- Links a fuse tube to its hinge: a stiff strut until the fuse link melts, then a folding knee. Carries 200 A.
- Datum: hinge axis, closed.
- Hinge: cheeks 72 mm apart, 6 thick, with 12.4 mm sockets. Their 10.2 mm throats rise rearward at 62°, and may release only near 140° of forward swing.
- Tube: fork 12.6 mm wide on a 5.8 mm pin, 12 mm in front and 35.5 above. A 28 mm wide plate bears rearward 12 mm in front, up to 22 above.
- Flipper: 27 mm wide, on a 5.8 mm shaft along the datum. With its spring it needs 12 mm above.
- Contact strips: 17.5 to 35.5 mm either side, pressed to 13 mm behind, 9 to 10 above.
- Link cable: 8 mm, 27 N, held behind by an M8 bolt and 24 mm washer.
- A 20 mm stick prong lifts the holder here.
- Loads: 88 N thrust; drop blow about 1.7 kN, untested.
- Outdoors. 40,000 yearly.

Trunnions, cams, knee, lifting eye and cable boss all have to sit on one small body that carries 200 A. Investment casting in brass CC754S forms them together. Only the pin and shaft holes and the M8 thread are machined, and the cam faces are silvered.

The trunnions are 12 mm across with flats 8.8 mm apart. The flats line up with the hinge's throats at 140° of swing and pass within 11° of it. At any other angle the trunnion is too wide for 10.2 mm. If two trunnions share the estimated blow, each has 850 N on 67 mm², or 13 MPa in shear.

The cams are 71 mm wide overall, 0.5 mm clear of each cheek, with 4.5 mm chamfers to lead them in. A 28 mm gap between them houses the flipper. The bridge above it has a flat front, 12 mm from the axis, for the tube's plate.

The blade is 12 mm thick to fit the fork. Its eye leaves about 25 mm for the 20 mm prong.

CAD program (CadQuery, mm):

```python
"""Toggle. A blade with the knee, the lifting eye and the cable boss, between two contact cams with trunnions."""

import cadquery as cq

WASHER_D = 24
TRUNNION_D = 12
TRUNNION_SPAN = 86
TRUNNION_FLATS, THROAT_ANGLE, LIFT_OUT = 8.8, 62, 140  # the flats pass the slot's throat only while the holder hangs
HINGE_GAP = 72
CAM_X = 13
KNEE = (-12, 35.5)
PIN_HOLE = 6
TOGGLE_W, CAM_CHAMFER, BLADE_W, FLIPPER_ROOM = HINGE_GAP - 1, 4.5, 12, 28  # the chamfers lead it between the hinge's cheeks
STOP_X, HEEL_X, HEEL_Z, BRIDGE_Z = -12, 8.5, 4.5, 14
CAM = [(-6.5, -8, 7), (6, -8, 7), (CAM_X, 8, 5), (CAM_X, 10.5, 5), (CAM_X - 1.5, 17, 5), (STOP_X, 26, 5), (STOP_X, BRIDGE_Z - 1, 5)]
CABLE_SEAT = cq.Plane(cq.Location((29, 0, 16.5), (0, 145, 0)))
CABLE_BOSS_L = 11


def outline(corners):
    """A face through corners, rounded where they have a radius."""
    points = [c[:2] for c in corners]
    face = cq.Sketch().polygon(points + points[:1])
    for px, pz, r in [c for c in corners if len(c) == 3]:
        face = face.reset().vertices(cq.selectors.NearestToPointSelector((px, pz, 0))).fillet(r)
    return face.reset()


drilled = True

x, z = KNEE
blade = [(STOP_X, BRIDGE_Z), (HEEL_X, HEEL_Z), (HEEL_X + 2.5, HEEL_Z), (36.5, 23, 2), (24.5, 45, 12), (14, 49, 14), (x - 1.5, z + 7.5), (x - 6, z + 1, 5), (x - 6, z - 4, 5), (STOP_X, 25)]
eye = [(-5, 23.5, 3), (13, 18, 3), (29.3, 29.3, 2), (22, 42.2, 8.5), (13.7, 45.4, 10.5), (-5, 41.2, 3)]

toggle = (
    cq.Workplane("XZ")
    .placeSketch(outline(CAM))
    .extrude(TOGGLE_W / 2, both=True)
    .faces("|Y")
    .edges()
    .chamfer(CAM_CHAMFER)
)

eye_opening = cq.Workplane("XZ").placeSketch(outline(eye)).extrude(BLADE_W / 2, both=True)
toggle = toggle.union(
    cq.Workplane("XZ").placeSketch(outline(blade)).extrude(BLADE_W / 2, both=True).cut(eye_opening)
)

trunnion = (
    cq.Sketch()
    .circle(TRUNNION_D / 2)
    .rect(2 * TRUNNION_D, TRUNNION_FLATS, angle=THROAT_ANGLE - LIFT_OUT, mode="i")
)
toggle = toggle.union(cq.Workplane("XZ").placeSketch(trunnion).extrude(TRUNNION_SPAN / 2, both=True))

# for the flipper; the heel stops it and seats its spring
room = (
    cq.Workplane("XZ")
    .placeSketch(outline([(-20, -20), (20, -20), (20, HEEL_Z), (HEEL_X, HEEL_Z), (HEEL_X, BRIDGE_Z, 1.5), (-20, BRIDGE_Z)]))
    .extrude(FLIPPER_ROOM / 2, both=True)
    .faces("|Y")
    .edges()
    .fillet(0.5)
)
toggle = toggle.cut(room)

toggle = toggle.union(cq.Workplane(CABLE_SEAT).circle(8).extrude(-CABLE_BOSS_L))
toggle = toggle.union(cq.Workplane(CABLE_SEAT).circle(WASHER_D / 2).extrude(-4))

if drilled:
    toggle = toggle.cut(cq.Workplane(CABLE_SEAT).circle(4).extrude(-(CABLE_BOSS_L + 5)))  # M8
    toggle = toggle.cut(
        cq.Workplane("XZ").pushPoints([(0, 0), KNEE]).circle(PIN_HOLE / 2).extrude(TRUNNION_SPAN, both=True)
    )

result = toggle
```
